Under a welding robot's wrist, a hollow flange turns with the torch. This part closes the gear room from below and holds the flange's lower bearing. Datums: the joint face and the flange axis.

- Wrist body: 85 mm bore; four M4 threads at (40, −26), (−33, −35), (32, 36) and (−46, 14) mm. The joint takes liquid gasket.
- Bearing 60 × 78 × 10 mm, directly below the joint face.
- Shaft seal 60 × 72 × 7 mm below it, on the flange's 60 mm journal.
- A gear shaft at (−30, 40) mm ends 1 mm above the joint face. Its room, 24 mm across, must be closed and vented for greasing.
- The torch mount turns 24 mm below the joint face.
- Bearing load: about 100 N at rest; allow 500 N.
- A mark for the flange's zero position must be visible from outside, in line with the dot on the torch mount's rim, at −108° from +x.
- Spatter, dust; 1,500 a year.

The bearing must share its axis with the wrist body's bore. The 84.98 mm spigot, the bearing seat and the seal seat are therefore all cut from above, in one set-up. Only the screw heads and the vent are machined from below.

The outline is a 94 mm ring with a lobe over the gear shaft and four screw lugs. Such a shape is cheaper cast than milled from solid, and A356 saves weight at the end of the arm.

The cover is 22 mm high, which leaves 2 mm to the torch mount. Below the bearing a 3 mm wide shoulder supports its outer ring. Below the seal a 3 mm lip with a 62 mm bore keeps the seal in and shields it from spatter. The screw heads are sunk, with 17 mm of metal under them. An M6 vent opens into the gear shaft's room, and a small pad on the side bears the zero dot.

The model, in CadQuery:

```python
"""Ring cover. The origin lies on the wrist's bend axis, z up: the flange axis is at x = 30, y = 0, the joint face at z = -172."""

import math
import cadquery as cq

T_OFFSET = 30
DRAFT = 1  # sand castings: degrees
LEAD_IN = 0.5
PRESS = 0.01  # interference of a bearing's ring
CLEAR = {3: 3.4, 4: 4.5, 5: 5.5, 6: 6.6, 8: 9, 10: 11, 12: 13.5, 16: 18}  # ISO 273, medium, which has 17.5 for M16
MARK_D, MARK_DEEP = 3, 1  # witness dots, in line at an axis's zero: they tell the motor's turn, and the encoder the rest
WRIST_RING = [(0, -180), (94, -180), (94, -145), (84, -122), (80, -120), (0, -120)]  # diameter, z
WRIST_SEAM, WRIST_END = -172, -194
T_SHAFT_Y = 40
T_LOWER_BEARING = (60, 78, 10)
T_LOWER_SEAL = (60, 72, 7)
T_GEAR_ROOM = 85
T_COVER_SCREWS = [(70, -26), (-3, -35), (62, 36), (-16, 14)]
T_ZERO_ANGLE, T_ZERO_PAD = -108, (48.5, 18, 15)  # the pad that bears the zero mark of T: radius, width, height


def polar(radius, angle):
    return radius * math.cos(math.radians(angle)), radius * math.sin(math.radians(angle))


def egg(plane, large, small, apart):
    """Two circles on the u axis, and their common tangents."""
    angle = math.degrees(math.acos((large - small) / 2 / apart))
    (u0, v0), (u1, v1) = polar(large / 2, angle), polar(small / 2, angle)
    return (
        cq.Workplane(plane)
        .moveTo(u0, v0)
        .threePointArc((-large / 2, 0), (u0, -v0))
        .lineTo(apart + u1, -v1)
        .threePointArc((apart + small / 2, 0), (apart + u1, v1))
        .close()
    )


T_VENT = (-4, 46, WRIST_END + 6)
CAST_TOP = WRIST_SEAM + 2


def ring_lug(x, y):
    """The boss of a cover screw, run back to y = 0, where the wrist body's mould parts."""
    plane = cq.Plane((x, 0, CAST_TOP), (0, math.copysign(1, y), 0), (0, 0, 1))
    return egg(plane, 12.5, 11, abs(y)).extrude(WRIST_END - CAST_TOP, taper=DRAFT)


RING_COVER_HEADS = WRIST_SEAM - 17
T_MARK_WAY = (*polar(1, T_ZERO_ANGLE), 0)

# casting
cover = (
    cq.Workplane("XY", origin=(T_OFFSET, 0, CAST_TOP))
    .circle(WRIST_RING[1][0] / 2)
    .extrude(WRIST_END - CAST_TOP, taper=DRAFT)
)
shaft_boss = (
    cq.Workplane("XY", origin=(0, T_SHAFT_Y, CAST_TOP))
    .circle(34 / 2)
    .extrude(WRIST_END - CAST_TOP, taper=DRAFT)
)
cover = cover.union(shaft_boss)
for spot in T_COVER_SCREWS:
    cover = cover.union(ring_lug(*spot))

radius, wide, high = T_ZERO_PAD
pad_x, pad_y = polar(radius - 3, T_ZERO_ANGLE)
zero_pad = (
    cq.Workplane(cq.Plane((T_OFFSET + pad_x, pad_y, CAST_TOP), T_MARK_WAY, (0, 0, 1)))
    .placeSketch(cq.Sketch().rect(6, wide).vertices().fillet(1))
    .extrude(WRIST_SEAM - high - CAST_TOP, taper=DRAFT)
)
cover = cover.union(zero_pad)

# joint face and spigot
cover = cover.cut(
    cq.Workplane("XY", origin=(28, 6, WRIST_SEAM)).box(112, 112, 5, centered=(True, True, False))
)
spigot = (
    cq.Workplane("XY", origin=(T_OFFSET, 0, WRIST_SEAM - 1))
    .circle((T_GEAR_ROOM - 0.02) / 2)
    .extrude(4)
    .faces(">Z")
    .edges()
    .chamfer(LEAD_IN)
)
cover = cover.union(spigot)

# flange bore, lower seal and lower bearing
bearing_r = (T_LOWER_BEARING[1] - PRESS) / 2
seal_r = T_LOWER_SEAL[1] / 2
spigot_top = WRIST_SEAM + 3
seal_top = WRIST_SEAM - T_LOWER_BEARING[2]
bore = (
    cq.Workplane("XZ", origin=(T_OFFSET, 0, 0))
    .polyline([
        (0, WRIST_END - 0.5),
        (31, WRIST_END - 0.5),
        (31, seal_top - 9),
        (seal_r, seal_top - 9),
        (seal_r, seal_top - LEAD_IN),
        (seal_r + LEAD_IN, seal_top),
        (bearing_r, seal_top),
        (bearing_r, spigot_top - LEAD_IN),
        (bearing_r + LEAD_IN, spigot_top),
        (0, spigot_top),
    ])
    .close()
    .revolve(360, (0, 0, 0), (0, 1, 0))
)
cover = cover.cut(bore)

# screw holes and screw heads
bottom = cq.Workplane("XY", origin=(0, 0, WRIST_END))
cover = cover.cut(bottom.pushPoints(T_COVER_SCREWS).circle(CLEAR[4] / 2).extrude(WRIST_SEAM - WRIST_END))
cover = cover.cut(bottom.pushPoints(T_COVER_SCREWS).circle(4).extrude(RING_COVER_HEADS - WRIST_END))

# vent and its screw head
cover = cover.cut(bottom.pushPoints([T_VENT[:2]]).circle(3).extrude(WRIST_SEAM - WRIST_END))
cover = cover.cut(bottom.pushPoints([T_VENT[:2]]).circle(5.5).extrude(T_VENT[2] - WRIST_END))

# zero mark of T
mark_x, mark_y = polar(radius, T_ZERO_ANGLE)
mark = (
    cq.Workplane(cq.Plane((T_OFFSET + mark_x, mark_y, WRIST_SEAM - 11), T_MARK_WAY, (0, 0, 1)))
    .polyline([(0, 0), (0, MARK_D / 2), (-MARK_DEEP, MARK_D / 2), (-MARK_DEEP - 0.3 * MARK_D, 0)])
    .close()
    .revolve(360, (0, 0, 0), (1, 0, 0))
)
cover = cover.cut(mark)

result = cover
```
